- Fixed core of a direct-drive wheel: it joins the motor's stator and the wheel's bearings to the leg. Ten a year.
- Datum: the leg's mounting face; distances outward, mm.
- Leg: Ø33 bore, 18.5 deep; four M4 screws on Ø42 at 25, 125, 235 and 335 degrees come through from behind and reach 7 past the face.
- Stator: Ø40 bore, from 19 to 30, to be bonded; it heats up in use. Torque 3.5 N m.
- Sensor board: Ø44.2 bore, inboard face at 14.
- Rotating axle: Ø12, on two 6001 bearings (12 x 28 x 8) whose outer faces lie at -18 and +28, with a Ø16 spacer between them.
- Tyre load: 250 N at 29.
- The axle goes in last, through a spacer that nobody can see or hold.

Both bearings, the stator and the leg's bore must share one axis, and the stator's heat needs a way out. So it is one turned piece of 6061-T6.

The inner bearing sits in the spigot, inside the leg, and the outer one inside the stator. Their centres are 38 mm apart, with the tyre only 5 mm beyond the outer one, which carries 250 × 43 / 38 = 283 N.

The seats are 0.015 mm tight. One is 0.1 mm deeper than its bearing, so the axle's nut clamps the spacer and not the balls. Between them the bore narrows to 17 mm, with funnels, and holds the loose spacer central until the axle passes.

Outside, the steps follow the neighbours: 32.96 mm for the leg, a 50 mm neck, 44 for the board, and 39.9 for the stator, with room for glue. The neck is 14 mm long and takes 8.5 mm of M4 thread. The uneven holes allow one position only.

The model, in CadQuery:

```python
"""Stator carrier. Z runs outward along the axle, and the leg's mounting face lies at Z = 138."""

import math
import cadquery as cq


def polar(radius, angle):
    return radius * math.cos(math.radians(angle)), radius * math.sin(math.radians(angle))


B6001 = (12, 28, 8, 17.1, 24)
LEAD_IN = 0.5
TIGHT_IN_METAL = 0.015
FLOAT_IN_METAL = 0.1
WHEEL_WAIST = 17
FUNNEL = 4.5
FOOT_SCREWS = [polar(21, a) for a in (25, 125, 235, 335)]  # uneven, so the carrier fits one way
CARRIER_STEPS = [(33, 120, 138), (50, 138, 152), (44, 152, 157), (39.9, 157, 166)]  # spigot, neck, board seat, stator seat with room for glue
CARRIER_TAPPED, SPIGOT_PLAY = 8.5, 0.04


def bosses(places, w0, w1, d):
    """Round bosses or holes that run outward."""
    return cq.Workplane("XY", origin=(0, 0, w0)).pushPoints(places).circle(d / 2).extrude(w1 - w0)


def turned(profile, w=0, way=1):
    """A profile of (diameter, height) turned about the axle, with heights from w along way."""
    points = [(d / 2, w + way * h) for d, h in profile]
    return cq.Workplane("XZ").polyline(points).close().revolve(360, (0, 0, 0), (0, 1, 0))


def seat(w, way, d, depth, lead=LEAD_IN):
    """A flat-bottomed bore with a lead-in, from a point on a face."""
    return turned([(0, 0), (d + 2 * lead, 0), (d, lead), (d, depth), (0, depth)], w, way)


(spigot, w0, w1), (neck, _, w2), (board, _, w3), (stator, _, w4) = CARRIER_STEPS
spigot -= SPIGOT_PLAY
carrier = turned([(0, w0), (spigot - 1, w0), (spigot, w0 + LEAD_IN), (spigot, w1), (neck - 1, w1), (neck, w1 + 0.5), (neck, w2), (board, w2), (board, w3),
                  (stator, w3), (stator, w4 - LEAD_IN), (stator - 1, w4), (0, w4)])
carrier = carrier.cut(bosses([(0, 0)], w0, w4, WHEEL_WAIST))
for w, way, deep in ((w0, 1, B6001[2] + FLOAT_IN_METAL), (w4, -1, B6001[2])):
    carrier = carrier.cut(seat(w, way, B6001[1] - TIGHT_IN_METAL, deep))
    carrier = carrier.cut(turned([(0, deep), (B6001[4], deep), (B6001[4], deep + 1), (WHEEL_WAIST, deep + FUNNEL), (0, deep + FUNNEL)], w, way))
carrier = carrier.cut(bosses(FOOT_SCREWS, w1, w1 + CARRIER_TAPPED, 4))
carrier = carrier.cut(bosses(FOOT_SCREWS, w1, w1 + CARRIER_TAPPED + 3, 3.3))

result = carrier
```
